- Sleeve in the outlet of a DN80 valve; it keeps a rubber seat ring from folding inward and lines the passage.
- Depths are from the outlet gasket face.
- Housing: counterbore 95 across and 3 deep, then an 83 H7 bore to 13 deep.
- Rubber ring, bore 83, from 13 to 23 deep; the sleeve must support it while leaving its tip free.
- A valve blade slides across at 21.7 deep and can sag about 0.4 toward the outlet. It must not touch the sleeve.
- Pipe gasket, bore 89, covers the outlet face.
- The 80 mm passage must stay full.
- Sandy sewage, 60 °C. It must come out again when the seat is renewed.
- 1,500 a year.

The passage and the housing leave a wall of only 1.5 mm, in flowing sand and water, so I use 304 stainless and turn it from tube rather than bore out solid bar.

The outside is 83.08, a press fit of 0.08 in the housing. The first 1.2 mm tapers by 0.4 a side to lead it in past the rubber. At 21 mm long it ends 0.7 mm short of the blade, more than the 0.4 sag, and supports all but about the last 3 mm of the seat ring.

A collar, 94.4 across and 3 thick, stops it flush with the gasket face. The gasket laps the collar by 2.7 mm a side, so the sleeve cannot creep out even if the press fit relaxes. For renewal it is driven out by its inner end.

The model, in FreeCAD:

```python
"""Seat retainer. Pressed in. The pipe gasket (EN 1514-1 DN80, bore 89) laps its collar, so it cannot work out.

The inner end is z = 0, and the outlet gasket face is z = 21.
"""

import FreeCAD as App
import Part
from FreeCAD import Vector

DN = 80
FACE_TO_FACE = 51
OUTLET_D = 83
COLLAR_D, COLLAR_L, COLLAR_PLAY, RETAINER_GRIP, RETAINER_Y, RETAINER_NOSE = 95, 3, 0.6, 0.08, 4.5, (0.4, 1.2)
FACE_Y = FACE_TO_FACE / 2


def turned(*points):
    """A solid of revolution about z through (diameter, z) points."""
    profile = [Vector(d / 2, 0, z) for d, z in points]
    face = Part.Face(Part.makePolygon(profile + profile[:1]))
    return face.revolve(Vector(0, 0, 0), Vector(0, 0, 1), 360)


length, outside = FACE_Y - RETAINER_Y, OUTLET_D + RETAINER_GRIP
retainer = turned(
    (DN, 0),
    (outside - 2 * RETAINER_NOSE[0], 0),
    (outside, RETAINER_NOSE[1]),
    (outside, length - COLLAR_L),
    (COLLAR_D - COLLAR_PLAY, length - COLLAR_L),
    (COLLAR_D - COLLAR_PLAY, length),
    (DN, length),
)

result = retainer
Part.show(result)
```
